- Two plastic side shells leave a gap down the middle of a bench-top chiller's front. This part fills it.
- Datum: x from the middle, y forward from the unit's rear, z from the bench.
- Shell edges: x ±15.3, walls 3 mm thick. Their outer face runs through (y, z) = (309.5, 106), (293.5, 130), (293.5, 241) and on toward (316.5, 283), taken at x 0. It is crowned: it curves back from there by 0.2 mm at the shell edges, 0.4 mm at x ±21 and 7.5 mm at x ±90.
- Inside, each shell has ribs at z 150 and 220. They start 16 mm from the middle and their front edges lie at y 288.
- Below: the kick panel's top edge, z 105.
- Above: the underside of the screen bezel, a 45 degree slope along y + z = 567.
- The shells close from the sides, one after the other.
- Load: only a hand pushing on the front. Room air to 25 C, IP20.
- Quantity: 3,000 a year.

The strip has to fill a 30.6 mm gap and stay there when someone pushes on it. It is injection moulded in PC-ABS V0, 3 mm thick like the shell walls beside it, and its face follows theirs.

It needs no screws. A flange on each side reaches about 5.6 mm behind the shell's edge. The flange is 1.9 mm thick, so it fits between the shell's wall and the ribs behind it. The wall stops the strip from coming out, and the ribs stop it from being pushed in. The strip slides sideways into one shell, and the other then closes over it.

The flanges run from z 137 to 234, on the upright stretch of the front. They are wider than the face and lie behind it, so the mould opens straight forward with no slides. The strip is 30 mm wide at the back and narrows slightly toward the front for draft. It ends 0.3 mm short of the kick panel and of the bezel.

The part in FreeCAD (millimetres):

```python
"""Front strip."""

import FreeCAD as App
import Part
from FreeCAD import Vector
from math import sqrt

WALL = 3
GAP = 0.3
FRONT = [(302, -20), (309.5, 106), (293.5, 130), (293.5, 241), (316.5, 283), (316.5, 380)]
FRONT_CROWN = (7.5, 0, 7.5)
KICK_TOP, STRIP_X = 105, 15
PANEL = App.Placement(Vector(0, 298, 262), App.Rotation(Vector(-1, 0, 0), Vector(0, -1, 1), Vector(0, 1, 1)))
BEZEL_CROWN = 8
BEZEL_R = 750


def block(x0, x1, y0, y1, z0, z1):
    return Part.makeBox(x1 - x0, y1 - y0, z1 - z0, Vector(x0, y0, z0))


def front(depth):
    points = [Vector(0, y, z) for y, z in FRONT + [(-50, 380), (-50, -20)]]
    outline = Part.Face(Part.makePolygon(points + points[:1]))
    if depth:
        outline = outline.makeOffset2D(-depth, 2)
    wire = outline.Wires[0]
    return Part.makeLoft([wire.translated(Vector(x, -y, 0)) for x, y in zip((-90, 0, 90), FRONT_CROWN)], True)


def over_bezel(depth):
    """All above the bezel's crowned face, in the frame of the sloping panel."""
    a, b, c = [Vector(x, -60, BEZEL_CROWN - BEZEL_R + sqrt((BEZEL_R - depth) ** 2 - x * x)) for x in (-125, 0, 125)]
    arc = Part.Arc(a, b, c).toShape()
    sides = Part.makePolygon([c, Vector(125, -60, 150), Vector(-125, -60, 150), a])
    return Part.Face(Part.Wire([arc] + sides.Edges)).extrude(Vector(0, 240, 0))


def band(half):
    points = [Vector(-half, 280, 0), Vector(half, 280, 0), Vector(half - 0.4, 320, 0), Vector(0.4 - half, 320, 0)]
    return Part.Face(Part.makePolygon(points + points[:1])).extrude(Vector(0, 0, 290))


# they lie behind the shells
flanges = band(STRIP_X + 6).common(front(WALL + 0.1))
flanges = flanges.fuse(band(STRIP_X).common(front(WALL / 2))).removeSplitter()
flanges = flanges.common(block(-30, 30, 280, 300, 137, 234))
flanges = flanges.cut(front(WALL + 2)).cut(band(STRIP_X - 2)).removeSplitter()

strip = band(STRIP_X).common(front(0))
strip = strip.cut(front(WALL)).cut(block(-20, 20, 280, 320, 0, KICK_TOP + GAP))
strip = strip.cut(over_bezel(WALL + GAP).transformed(PANEL.toMatrix()))

result = strip.fuse(flanges).removeSplitter()
Part.show(result)
```
